This is the backbone of a robot's upper arm: it ties the rear bulkhead, where the roll servo is fixed, to the front one, which carries the elbow. Take x from the shoulder axis and z from the roll axis. The bulkheads fill x = 43 to 49 and 118.5 to 125.5. With the elbow's side plates on the front one, both are 54 mm wide, and their tops are at z = 49. Both have M3 threads in each side at z = 29.5 and 39, at x = 46 and 122. Above z = 35 the side plates end at x = 146. Ahead of the rear bulkhead the roll servo's case fills x = 49 to 93, 33.5 mm wide and from z = -13.75 to 44.75; it turns with the part. Between the bulkheads stands a fixed post, 16 mm wide, with its top at z = 21; the part rolls ±90° round it and a bar below it of the same width. A clip for a 12 mm cable bundle needs an M3 fixing on the left flank, seen from the shoulder, at x = 108, z = 30.5. The roll servo stalls at 10.6 N m. Annual need: five.

A closed tube round both bulkheads would have its floor where the fixed post stands, and a shallower one, with its floor just above the post, would run into the roll servo. So the section has to be open below. A U bent from 2.5 mm 5052 gives that from one laser-cut blank, with 2.5 mm inside radii.

It is 54 mm wide inside and 104 mm long, from x = 42 to 146, so it covers the rear bulkhead and ends with the upper edge of the elbow's side plates. The flanges stop at z = 24. That is 3 mm above the post, and with the arm rolled 90° their edges are still 16 mm out from the post's side.

An open section is soft in twist, and that is the price of this shape. At stall the stress is about 47 MPa and the twist up to 3° between the bulkheads; at the steady fifth of that torque it is about 0.6°.

Two 3.4 mm holes a side at each bulkhead take the screws. A 4.2 mm hole holds a pressed-in M3 nut for the cable clip.

CAD program (CadQuery, mm):

```python
"""Upper arm channel."""

import cadquery as cq

SHEET = 2.5
BEND_R = 2.5
CLEARANCE = {2: 2.4, 2.5: 2.9, 3: 3.4, 4: 4.5, 5: 5.5, 6: 6.6, 8: 9}

LARGE_DEPTH = 44
LARGE_HORN = 2.5  # horn face above the case
FRONT_POST = 95.5
REAR_BULKHEAD = (43, FRONT_POST - LARGE_HORN - LARGE_DEPTH)
FRONT_BULKHEAD = (118.5, 125.5)
CHEEK_Y = LARGE_DEPTH / 2 + LARGE_HORN
CHANNEL_Y, CHANNEL_START, CHANNEL_END, CHANNEL_TOP, CHANNEL_EDGE, CHANNEL_CORNER = CHEEK_Y + SHEET, 42, 146, 51.5, 24, 3
CHANNEL_ROWS = (29.5, 39)
CHANNEL_SCREWS = [(sum(b) / 2, z) for b in (REAR_BULKHEAD, FRONT_BULKHEAD) for z in CHANNEL_ROWS]
CHANNEL_CLIP_SCREW = (108, 30.5)


def bent_block(half_width, top, radius):
    """A block as long as the channel, with its two upper long edges rounded."""
    return (
        cq.Workplane("XY", origin=(CHANNEL_START, 0, CHANNEL_EDGE))
        .box(CHANNEL_END - CHANNEL_START, 2 * half_width, top - CHANNEL_EDGE, centered=(False, True, False))
        .edges("|X and >Z")
        .fillet(radius)
    )


# Bent U with rounded flange corners
channel = (
    bent_block(CHANNEL_Y + SHEET, CHANNEL_TOP, BEND_R + SHEET)
    .cut(bent_block(CHANNEL_Y, CHANNEL_TOP - SHEET, BEND_R))
    .edges("|Y and <Z")
    .fillet(CHANNEL_CORNER)
)

# Bulkhead screws, through both flanges
screw_holes = (
    cq.Workplane("XZ")
    .pushPoints(CHANNEL_SCREWS)
    .circle(CLEARANCE[3] / 2)
    .extrude(CHANNEL_Y + 2 * SHEET, both=True)
)

# Clip screw, through the +Y flange only
clip_hole = (
    cq.Workplane("XZ", origin=(0, CHANNEL_Y + SHEET, 0))
    .center(*CHANNEL_CLIP_SCREW)
    .circle(4.2 / 2)
    .extrude(SHEET)
)

result = channel.cut(screw_holes).cut(clip_hole)
```
